A small actuator's rod slides through a rubber ring that wipes it clean. Design the piece that holds this ring at the front of the body. Distances run forward from the shoulder of the rod's bush.

1. The rod is 4.96 mm across, moves 20 mm at up to 18 mm/s, and must not touch the piece.
2. The ring is a standard O-ring, 5 x 0.8 mm.
3. The bush has a nose 6.2 across that stands 0.9 forward of its shoulder; the shoulder is 7 across.
4. The cap round it has a 7.0 bore, and its front face lies at 1.4.
5. The rod end, 5.4 across, comes to 6.7 with the rod in.
6. It sits in view, indoors, and is wiped by hand.

An O-ring this small is hard to press into a closed groove, so I make the retainer a cup and let the bush's nose shut it. The ring goes in from behind before assembly.

The cup is 6.3 mm inside. Between that and the rod lie 0.67 mm, which squeezes the 0.8 cord by 16%. The cup's lip is 0.4 thick and the whole piece 2.3 long, so with the 0.9 nose inside, the ring has 1.0 mm of length and can spread. The lip's bore of 5.2 clears the rod by 0.12 all round.

Outside it is 7.03, a light press in the cap's bore, and it goes in until it meets the bush's shoulder, which sets the groove's length without measuring. It is turned from stainless 303, as it stays in view and gets wiped. The wall round the ring is 0.365 mm.

CAD program (build123d, mm):

```python
"""Retainer. It is pressed into the cap until it meets the bush.

Z runs rearward from its front face, so the bush's shoulder lies at z = 2.3.
"""

from build123d import *

LEAD_IN = 0.2
PRESS = 0.03
EDGE = 0.1
RETAINER_D = 7
RETAINER_BORE = 5.2
RETAINER_BEVEL = 0.25
RETAINER_L = 2.3
RETAINER_LIP = 0.4
GLAND_D = 6.3


def half_section(*points):
    """The half section of a turned piece, as (diameter, z)."""
    with BuildSketch(Plane.XZ) as s:
        Polygon(*[(d / 2, z) for d, z in points], align=None)
    return s.sketch


d = RETAINER_D + PRESS
with BuildPart() as p:
    revolve(half_section((RETAINER_BORE + 2 * EDGE, 0), (d - 2 * RETAINER_BEVEL, 0), (d, RETAINER_BEVEL), (d, RETAINER_L - EDGE), (d - 2 * EDGE, RETAINER_L),
                         (GLAND_D + EDGE, RETAINER_L), (GLAND_D, RETAINER_L - LEAD_IN), (GLAND_D, RETAINER_LIP), (RETAINER_BORE, RETAINER_LIP),
                         (RETAINER_BORE, EDGE)), Axis.Z)

result = p.part
```
